In a ball-shaped drone cage, pairs of hooked leg ends stay together only while something stops them from sliding apart sideways, and this part does that. Taking the middle of the joint as datum, the closed pair forms a bar 5.5 mm wide at its inner face, narrowing by 1° a side over its 4.4 mm depth, with 1.5 mm outer corners; the hooks lie within 4.8 mm either way along it, and the bar keeps this outline for 6.5 mm either way. From 6.7 mm outward each leg's inner face stands 0.6 mm farther in, a step that stops the part from sliding along the bar. The part goes on from outside the ball and comes off again for repairs, may stand at most 1 mm inside the inner face because propeller blades pass there, and must stay on when a 190 N knock lands on it. Yearly need: 60,000.

A C-shaped snap sleeve needs no screw and goes on from outside. PA6 bends far enough to open and close again, and at 60,000 a year it is moulded.

The sleeve is 13 mm long, so it covers the hooks with 1.7 mm to spare at each end. At the middle its walls are 1 mm thick and, drawn free, it is 0.15 mm narrower than the bar on each side, so it grips without rattling. Two lips close behind the bar and leave a 3.8 mm mouth, which has to open by 1.7 mm to pass the 5.5 mm legs; a lead-in on the lips starts that.

The lips are only 0.7 mm thick and have 0.15 mm of play, so they stand 0.85 mm inside the bar, within the 1 mm allowed. Whether they hold under the 190 N knock is to be drop-tested. Inside and outside are drafted 0.5° both ways from the middle, where the mould parts and two core blades meet.

CAD program (CadQuery, mm):

```python
"""Joint sleeve. Snaps over a lap from outside and keeps its hooks closed; the lips lie behind the legs. Drawn unsprung.
The origin is the ball's centre, 95.8 mm inside the bar's inner face at the joint's middle; X runs along the bar and Z points out of the ball."""

import cadquery as cq

DRAFT = 1
FINE_DRAFT = 0.5
TIP_W, TIP_TOP, TIP_FOOT, TIP_R = 5.5, 100.2, 95.8, 1.5  # the sleeve's seat
SLEEVE_L, SLEEVE_WALL, SLEEVE_LIP = 13, 1, 0.7
LIP_T = 0.7  # thinner than the wall, which leaves the lap its depth and the blades their room
SLEEVE_GRIP, LIP_PLAY = 0.15, 0.15  # each side is sprung against the legs; the lips drop in with play


def tip_section(width=TIP_W, foot=TIP_FOOT, top=TIP_TOP, radius=TIP_R):
    return (
        cq.Sketch()
        .push([(0, (top + foot) / 2)])
        .trapezoid(width, top - foot, 90 - DRAFT)
        .reset()
        .vertices(">Y")
        .fillet(radius)
        .reset()
    )


half, foot, wall = TIP_W / 2 - SLEEVE_GRIP, TIP_FOOT - LIP_PLAY, SLEEVE_WALL
section = (
    tip_section(2 * (half + wall), foot - LIP_T, TIP_TOP + wall, TIP_R + wall)
    .vertices("<Y")
    .fillet(wall / 2)
    .reset()
)

mouth = [(half - SLEEVE_LIP, foot + 1), (half - SLEEVE_LIP, foot - 0.3), (half - 0.1, foot - LIP_T - 0.2)]  # with a lead-in
outline = [(-x, y) for x, y in mouth] + mouth[::-1]
opening = tip_section(2 * half, foot).polygon(outline + outline[:1]).clean()

# one half of the length, then its mirror image
sleeve = (
    cq.Workplane("YZ")
    .placeSketch(section)
    .extrude(SLEEVE_L / 2, taper=FINE_DRAFT)
    .cut(cq.Workplane("YZ").placeSketch(opening).extrude(SLEEVE_L / 2, taper=-FINE_DRAFT))
    .mirror("YZ", union=True)
)

result = sleeve
```
